This is the front cover of a running robot's pelvis; it keeps fingers and grit off the drives and takes the knocks when the robot falls forward. The datum is on the waist's fore-and-aft roll axis, in the upright plane where front and back covers meet. Three pads of the metal frame face forward 20.5 mm ahead of it, each with a 3.4 mm hole open from behind: two at 49 mm to either side and 19.8 mm down, one in the middle 108 mm down. On each side a hip drive of 65 mm diameter runs out through the cover to a frame ring, which lies wholly outside it; the drive's axis passes 79 mm out and 91 mm down and falls 25° outward. Over each hip drive runs a frame rib, 6.6 mm thick, with its middle 37.7 mm from the axis; it reaches 12 mm ahead where it passes the cover's side. The waist drive's cap, 87 mm wide, rises through the top and reaches 38 mm ahead. A frame rib, 120 mm wide and 121.5 mm down, reaches 11 mm ahead. One per robot, 3,000 a year.

The cover carries no load but must survive falls, so it is a tough PC-ABS moulding with a 2 mm wall. It draws straight forward, with 1.5° of draft on the sculpted skin, which is 130 mm wide and stands 53 mm ahead of the joint plane.

Three 6 mm bosses run back from the front wall to the frame's pads. Each has a 2.45 mm pilot in which a 2.9 mm screw from behind forms its own thread, so no screw shows in front and no inserts are needed.

The rest is openings. Round the front of each hip drive the edge has a 34.5 mm radius, 2 mm clear of the housing; above the drive it widens to nearly 44 mm from the axis, for the frame's rib. Below the drive it runs into the floor's notch and, as drawn, leaves 12 mm open between the housing and the rib under it, enough for a small finger and for grit; before the cover goes on, a block of firm foam must be glued onto that rib to fill the space. The top is open for the waist drive's cap, and the front's upper edge dips about 13 mm round the waist. Alone, that dip would leave a gap of 13 mm between the front wall and the cap, enough for a finger and for grit. So the dipped edge has a 2 mm ledge that runs 9 mm back from the wall; the 4 mm then left stop a finger, though grit still gets in. So it does through the gaps of up to 5 mm beside the cap and round the hip drives and the ribs; soft foam strip, glued to cap, drives and frame, must fill them all. The model still lacks the foam block and the strip. None of these moves against the cover, so nothing rubs. Two notches in the floor let the ends of the frame's rib through. All of them are open to the rim, so the tool needs no slides; the price is steep shut-off faces that want grease.

The model, in CadQuery:

```python
"""Pelvis front."""

import math
import cadquery as cq

FRONT = -1
Y = cq.Vector(0, 1, 0)


def sin(degrees):
    return math.sin(math.radians(degrees))


def cos(degrees):
    return math.cos(math.radians(degrees))


def tan(degrees):
    return math.tan(math.radians(degrees))


HIP_TILT = 25  # the hip pitch axis falls outward
HIP_AXIS = cq.Vector(cos(HIP_TILT), 0, -sin(HIP_TILT))
HIP_PITCH = cq.Vector(79, 0, -91)

WALL = 2  # of the moulded covers
COVER_DRAFT, END_DRAFT = 1.5, 0.8
UPRIGHT = cq.Plane(origin=(0, 0, 0), xDir=(0, 0, 1), normal=(0, 1, 0))  # rows: z, x from, x to, y from, y to

# A row is (along, width from, width to, depth from, depth to, fullness); fullness 2 is an ellipse, 6 nearly square.
PELVIS = ((-127, -35, 35, -42, 42, 4), (-96, -46, 46, -49, 48, 4), (-68, -58, 58, -52, 51, 4), (-38, -65, 65, -53, 53, 4),
          (-1, -64, 64, -53, 55, 3.8))
START, END = 14, 11  # lengths of the flat ends' round edges
SECTIONS = 26


def half_section(x, y0, y1, high, fullness, mid, slope):
    """Half an outline, from the widest line over the crown and back, leaning in by the draft."""
    y, half = (y0 + y1) / 2, (y1 - y0) / 2
    lean = min(slope * abs(high), 0.6 * half)
    rises = [sin(a) ** (2 / fullness) if 0 < a < 180 else 0 for a in range(181)]
    fine = [(y + (half - lean * r) * math.copysign(abs(cos(a)) ** (2 / fullness), cos(a)), mid + high * r) for a, r in enumerate(rises)]
    run = [0]
    for p, q in zip(fine, fine[1:]):
        run.append(run[-1] + math.dist(p, q))
    between = []
    for k in range(1, 12):
        s = run[-1] * k / 12
        i = sum(r <= s for r in run) - 1
        between.append([p + (q - p) * (s - run[i]) / (run[i + 1] - run[i]) for p, q in zip(fine[i], fine[i + 1])])
    ways = [cq.Vector(0, -lean, way * high).normalized() * (run[-1] / 12) for way in (1, -1)]
    return cq.Edge.makeSpline([cq.Vector(x, *p) for p in (fine[0], *between, fine[-1])], tangents=ways, parameters=list(range(13)), scale=False)


def outline_at(row, mid, slope, half):
    x, y0, y1, z0, z1, fullness = row
    edges = [half_section(x, y0, y1, z - mid, fullness, mid, slope) for way, z in ((1, z1), (-1, z0)) if half != -way]
    if half:
        edges.append(cq.Edge.makeLine(cq.Vector(x, y0, mid), cq.Vector(x, y1, mid)))
    return cq.Wire.assembleEdges(edges)


def closing(row, length):
    """The rows of a closed end."""
    x, y0, y1, z0, z1, fullness = row
    rows = []
    for f in (0.12, 0.2, 0.3, 0.4, 0.5, 0.6, 0.7, 0.8, 0.87, 0.93, 0.97, 0.99, 1):
        edge = abs(length) * (1 - f)
        rows.append((x + length * (1 - math.sqrt(1 - f * f)), y0 + edge, y1 - edge, z0 + edge, z1 - edge, fullness))
    return rows


def evenly(rows, count):
    """Rows at even steps, on curves that pass through the given ones and never overshoot them."""
    steps = [math.hypot(b[0] - a[0], max(abs(v - u) for u, v in zip(a[1:5], b[1:5]))) for a, b in zip(rows, rows[1:])]
    rates = [[(v - u) / h for u, v in zip(a, b)] for a, b, h in zip(rows, rows[1:], steps)]
    slopes = [rates[0], *([2 * p * q / (p + q) if p * q > 0 else 0 for p, q in zip(a, b)] for a, b in zip(rates, rates[1:])), rates[-1]]
    out = []
    for i in range(count):
        s, k = i * sum(steps) / (count - 1), 0
        while k < len(steps) - 1 and s > steps[k]:
            s, k = s - steps[k], k + 1
        t, h = s / steps[k], steps[k]
        out.append([(1 + 2 * t) * (1 - t) ** 2 * a + t * (1 - t) ** 2 * h * p + t * t * (3 - 2 * t) * b + t * t * (t - 1) * h * q
                    for a, b, p, q in zip(rows[k], rows[k + 1], slopes[k], slopes[k + 1])])
    return out


def neighbours(rows):
    return [(rows[max(k - 1, 0)], rows[min(k + 1, len(rows) - 1)]) for k in range(len(rows))]


def laid(wall=0):
    """All sections of the skin, or of the room inside that wall."""
    rows = [(r[0], *(r[i] - (-1) ** i * wall * math.hypot(1, (b[i] - a[i]) / (b[0] - a[0])) for i in range(1, 5)), r[5])
            for r, (a, b) in zip(PELVIS, neighbours(PELVIS))]
    first, *middle, last = rows
    lower = closing((first[0] + wall, *first[1:]), START - wall)
    upper = closing((last[0] - wall, *last[1:]), wall - END)
    return evenly([*lower, *middle, *upper[::-1]], SECTIONS)


def body(half=0, wall=0):
    """The skin as a solid, or the room inside a wall. half: only what lies on that side of the widest line; a room reaches past it."""
    rows = laid(wall)
    mid = -half * wall / 2
    steep = [min(math.hypot(1, max(abs(b[1] - a[1]), abs(b[2] - a[2])) / (b[0] - a[0])), 4) for a, b in neighbours(rows)]
    wires = []
    for i, (row, k) in enumerate(zip(rows, steep)):
        lean = half * END_DRAFT * (1 - 2 * i / (len(rows) - 1))
        wire = outline_at(row, mid, tan(COVER_DRAFT) * k, half)
        wire = wire.rotate(cq.Vector(row[0], 0, mid), cq.Vector(row[0], 1, mid), lean)
        wires.append(wire.moved(cq.Location(UPRIGHT)))
    return cq.Solid.makeLoft(wires)


WAIST_ROLL_Y = 31
EDGE_DRAFT = 2
CAST_STOCK = 0.3  # on a face that is milled
PAD_T = 5
DRIVE_D, DRIVE_FACE = 65, -7.5  # the large drive's diameter and its housing's mounting face


def on_circle(circle, angle):
    x, y, r = circle
    return x + r * cos(angle), y + r * sin(angle)


def belt(workplane, circles):
    """The outline of a belt that runs anticlockwise round circles (x, y, radius)."""
    circles = list(circles)
    if sum(a[0] * b[1] - a[1] * b[0] for a, b in zip(circles, circles[1:] + circles[:1])) < 0:
        circles.reverse()
    following = circles[1:] + circles[:1]
    angles = [math.degrees(math.atan2(y1 - y0, x1 - x0) - math.acos((r0 - r1) / math.hypot(x1 - x0, y1 - y0)))
              for (x0, y0, r0), (x1, y1, r1) in zip(circles, following)]
    path = workplane.moveTo(*on_circle(circles[0], angles[0]))
    for circle, before, after in zip(following, angles, angles[1:] + angles[:1]):
        path = (
            path.lineTo(*on_circle(circle, before))
            .threePointArc(on_circle(circle, before + (after - before) % 360 / 2), on_circle(circle, after))
        )
    return path.close()


def both(*circles):
    """The circles, then their mirror images on the way back."""
    return [*circles, *((-x, y, r) for x, y, r in circles[::-1] if x)]


def flat(circles, thickness):
    """A plate with drafted edges, from in front of the cover backward."""
    plane = cq.Plane(origin=(0, -56, 0), xDir=(-1, 0, 0), normal=(0, 1, 0))
    return belt(cq.Workplane(plane), circles).extrude(thickness, taper=EDGE_DRAFT)


def cone(tip, way, d, length, draft):
    """That diameter at the tip, and growing along the way."""
    return cq.Solid.makeCone(d / 2, d / 2 + length * tan(draft), length, tip, way)


CELL = DRIVE_D / 2 + 1.5 + 2.4  # from a pitch drive's axis to the walls beside it
PELVIS_Y = WAIST_ROLL_Y + DRIVE_FACE - CAST_STOCK
PELVIS_FLOOR = -121.5
PELVIS_TIES, PELVIS_PAD = ((49, -19.8), (-49, -19.8), (0, -108)), -18
BOSS_D, PILOT_D, BOSS_DRAFT = 6, 2.45, 0.56  # for 2.9 screws that form their own thread
SCOOP = ((0, -3.8, 10), (18, -2.5, 10), (32, 0, 10))  # the front's upper edge dips round the waist

walls = (PELVIS_Y - 31, PELVIS_Y + 0.5)
hip = belt(
    cq.Workplane(cq.Plane(origin=HIP_PITCH, xDir=Y.cross(HIP_AXIS), normal=HIP_AXIS)),
    [(0, 0, 34.5), (-3.8 - CELL, walls[0] - 6.6, 2), (-5.4 - CELL, 0, 2), (-3.8 - CELL, walls[1] + 5.6, 2), (0, 0.1, 34.5), (38, walls[1], 4), (38, walls[0], 4)],
).extrude(-60)
floor = belt(
    cq.Workplane("YZ", origin=(15, 0, 0)),
    [(walls[0], PELVIS_FLOOR + 1, 4), (0, PELVIS_FLOOR + 0.65, 4), (walls[1], PELVIS_FLOOR + 1, 4), (walls[1], -100, 4), (walls[0], -100, 4)],
).extrude(55)
top = belt(
    cq.Workplane("XY", origin=(0, 0, -16)),
    both((33, -30, 12), (36.2, 0.5, 12), (35.7, 26, 12), (26, 41, 10), (5, 38, 14)),
).extrude(21)  # deep enough to trim the ledge
scoop = flat(both(*SCOOP), 26)

cover = cq.Workplane(obj=body(FRONT)).cut(cq.Workplane(obj=body(FRONT, WALL)))

# Scoop and top leave a ledge of this, which keeps fingers out in front of the waist drive's cap
ledge = flat(both(*((x, z, r + WALL) for x, z, r in SCOOP)), 16)
cover = cover.union(cq.Workplane(obj=body(FRONT, WALL / 2)).intersect(ledge))

pull = cq.Vector(0, FRONT, 0)
bound = cq.Workplane(obj=body(0, WALL / 2))
for x, z in PELVIS_TIES:
    tip = cq.Vector(x, PELVIS_PAD + FRONT * PAD_T / 2, z)
    column = (
        cq.Workplane(obj=cone(tip, pull, BOSS_D, 50, BOSS_DRAFT))
        .cut(cq.Workplane(obj=cone(tip, pull, PILOT_D, 50, -BOSS_DRAFT)))
        .intersect(bound)
    )
    cover = cover.union(column)

for notch in (top, hip, hip.mirror("YZ"), floor, floor.mirror("YZ"), scoop):
    cover = cover.cut(notch)

result = cover
```
